Behind the rear bearing of a fan-cooled motor sits an encoder in a round well. The cover closes this well against splashes and oil mist, IP44, in the middle of the cooling air.

Heights are from the flat seat round the well's mouth:
- Well: bore 92 mm. Seat: 114 mm across, with four M4 threads, 9 mm deep, on a 104 mm circle.
- The encoder's plug reaches height 1. Its 4.5 mm lead bends sideways above it and leaves at one side, through a bought grommet for a 13 mm hole, at about height 15.
- The lead comes with its plug on, 11.3 × 4.3 mm.
- The fan's hub begins at height 36.
- Service staff must get the cover off after years without prising at the seat.
- 1,200 a year.

A round, shallow cup with a flange suits a gravity die: A356 aluminium, poured flange up, then turned on its seat. It stands 28 mm high, 8 mm short of the fan. Its inside leaves 24 mm above the plug for the lead's bend.

The seal is radial. A pilot 91.9 mm across and 7 mm long enters the well and carries an O-ring of 2 mm cord in a groove 1.55 mm deep to the bore. That squeezes the cord by 22%, however tight the screws are.

The flange is 4 mm thick, with four clearance holes for M4. An O-ring sticks in time, so two more holes are tapped M4: two of the cover's own screws, driven in there, push against the seat and lift it off.

The side hole is 13 mm. The plug measures 12.1 mm corner to corner, so it passes through before the grommet is pushed in.

CAD program (build123d, mm):

```python
"""Encoder cover."""

import math
from build123d import *

ALLOY_STOCK = 1.5
IRON_DRAFT, ALLOY_DRAFT = 1.2, 1.5  # degrees
WELL_R = 46
COVER_SEAT_R = 57
COVER_SCREW_R = 52
COVER_R, COVER_H, COVER_WALL, COVER_FLANGE_T, COVER_PORT, COVER_PORT_D = 46, 28, 3, 4, 15, 13  # the port passes the lead's plug
O_RING_ROOM = 1.55
O_RING_GROOVE_W = 2.7
O_RING_AT = 4
METRIC = {3: (0.5, 3.4), 4: (0.7, 4.5), 5: (0.8, 5.5), 6: (1, 6.6), 8: (1.25, 9), 10: (1.5, 11), 12: (1.75, 13.5)}


def polar(r, angle):
    return r * math.cos(math.radians(angle)), r * math.sin(math.radians(angle))


def ring_of(r, count, start=0):
    return [polar(r, start + 360 * k / count) for k in range(count)]


def lean(length, degrees=IRON_DRAFT):
    """What a drafted face loses over that length."""
    return length * math.tan(math.radians(degrees))


def outline(points, plane=Plane.XY):
    """A face through the points (u, v), or (u, v, radius of that corner)."""
    corners = [p[:2] for p in points]
    if sum(a[0] * b[1] - a[1] * b[0] for a, b in zip(corners, corners[1:] + corners[:1])) < 0:
        corners.reverse()
    with BuildSketch(plane) as sketch:
        Polygon(*corners, align=None)
        for u, v, radius in (p for p in points if len(p) == 3):
            fillet(sketch.vertices().sort_by_distance((u, v, 0))[0], radius)
    return sketch.sketch


def half_section(points):
    """The section (radius, z) of a turned shape."""
    return outline(points, Plane.XZ)


def groove_section(floor, start, width):
    return half_section([(floor, start), (floor + 2, start), (floor + 2, start + width), (floor, start + width)])


def clearance(d):
    return METRIC[d][1] / 2


COVER_SCREWS = ring_of(COVER_SCREW_R, 4, 45)
COVER_JACKS = ring_of(COVER_SCREW_R, 2, 90)


def stock_beyond(cut, z):
    """The section of what lies between a turned face and the level z."""
    return half_section([*cut, (cut[-1][0], z), (cut[0][0], z)])


COVER_PILOT_R, COVER_PILOT_L, COVER_IN_R = WELL_R - 0.05, 7, COVER_R - COVER_WALL - 1
COVER_CUT = [(COVER_IN_R - 1, -COVER_PILOT_L), (COVER_PILOT_R - 0.5, -COVER_PILOT_L), (COVER_PILOT_R, 0.5 - COVER_PILOT_L), (COVER_PILOT_R, 0), (COVER_SEAT_R + 1, 0)]
COVER_GROOVE = (WELL_R - O_RING_ROOM, -O_RING_AT - O_RING_GROOVE_W / 2, O_RING_GROOVE_W)
COVER_PORT_PLANE = Plane((-COVER_R, 0, COVER_PORT), z_dir=(-1, 0, 0))


def cover_casting():
    stock, taper = ALLOY_STOCK, lean(COVER_H, ALLOY_DRAFT + 0.5)
    nose = -COVER_PILOT_L - stock
    with BuildPart() as casting:
        revolve(half_section([(0, COVER_H - COVER_WALL), (COVER_IN_R - taper, COVER_H - COVER_WALL, 3), (COVER_IN_R, nose), (COVER_PILOT_R + stock, nose),
                              (COVER_PILOT_R + stock + 0.2, -stock, 1.6), (COVER_SEAT_R, -stock), (COVER_SEAT_R - 0.3, COVER_FLANGE_T, 0.8), (COVER_R - 0.3, COVER_FLANGE_T, 1.5),
                              (COVER_R - 0.3 - taper, COVER_H, 6), (0, COVER_H)]), Axis.Z)
    return casting.part


with BuildPart() as cover:
    add(cover_casting())
    revolve(stock_beyond(COVER_CUT, -12), Axis.Z, mode=Mode.SUBTRACT)
    revolve(groove_section(*COVER_GROOVE), Axis.Z, mode=Mode.SUBTRACT)
    with Locations(*[(x, y, COVER_FLANGE_T) for x, y in COVER_SCREWS]):
        Hole(clearance(4), COVER_FLANGE_T + 1)
    with Locations(*[(x, y, COVER_FLANGE_T) for x, y in COVER_JACKS]):
        Hole(4 / 2, COVER_FLANGE_T + 1)  # two of its own screws jack the cover off its O-ring here
    with Locations(COVER_PORT_PLANE):
        Hole(COVER_PORT_D / 2, COVER_WALL + 3)

result = cover.part
```
